Twelve of these in each machine, 1800 a year, hold removable slag roofs above a fume duct. The duct is a steel tube 200 mm square with 7.5 mm corner radii. The roof's flat edge, 3 mm thick and 24 mm wide, must lie 35 mm above the duct's top, and its M6 screw stands 10 mm out from the duct's side face. Fume flows in through the gap beside the post, and a gate slides on the duct's top. Each post carries about 15 N of roof plus slag, among hot dust.

The screw stands 10 mm outside the duct, so a 20 mm square bar set flat against the duct's side has its thread in the middle without a bracket. It also stays clear of the gate on top. S235 bar is sawn to 80 mm, tapped at one end and welded on.

Of that length, 35 mm stand above the duct and 45 mm lie beside it. Below the tube's rounded corner about 37 mm are left for a straight weld on each side, far more than 15 N needs, and enough to hold the post upright while it is tacked.

The M6 thread is 12 mm deep; a 12 mm screw through the 3 mm roof uses 9 mm of it. At 20 mm the post takes little from the fume's way in.

The part in build123d (millimetres):

```python
"""Ridge post. z = 0 is its top face, under the roof; the duct's top is at z = -35."""

import math
from build123d import *

CUT = Mode.SUBTRACT
PITCH = {3: 0.5, 4: 0.7, 5: 0.8, 6: 1, 8: 1.25, 10: 1.5, 20: 2.5, 22: 1.5}


def pm(v, about=0):
    return (about - v, about + v)


RIDGE_POST = (20, 80)


def block(x, y, z, mode=Mode.ADD):
    """A block between two values on each axis."""
    with Locations((sum(x) / 2, sum(y) / 2, sum(z) / 2)):
        Box(abs(x[1] - x[0]), abs(y[1] - y[0]), abs(z[1] - z[0]), mode=mode)


def rod(d, z0, z1, at=(Location(),), mode=Mode.ADD):
    """A cylinder along the z axis of each place."""
    with Locations(*[p * Pos(0, 0, (z0 + z1) / 2) for p in at]):
        Cylinder(d / 2, abs(z1 - z0), mode=mode)


def drill(places, d, depth, start=0):
    """Holes that begin start below each place."""
    rod(d, -start, -start - depth, places, CUT)


def tap(places, m, depth, start=0):
    """Blind threads, drilled three pitches deeper to a 118 degree point."""
    core, floor = round(m - PITCH[m], 1), start + depth + 3 * PITCH[m]
    drill(places, m, depth, start)
    drill(places, core, floor - start, start)
    with Locations(*[p * Pos(0, 0, -floor) * Rot(180, 0, 0) for p in places]):
        Cone(core / 2, 0, core / 2 / math.tan(math.radians(59)), align=(Align.CENTER, Align.CENTER, Align.MIN), mode=CUT)


with BuildPart() as piece:
    block(pm(RIDGE_POST[0] / 2), pm(RIDGE_POST[0] / 2), (-RIDGE_POST[1], 0))
    tap([Location()], 6, 12)

result = piece.part
```
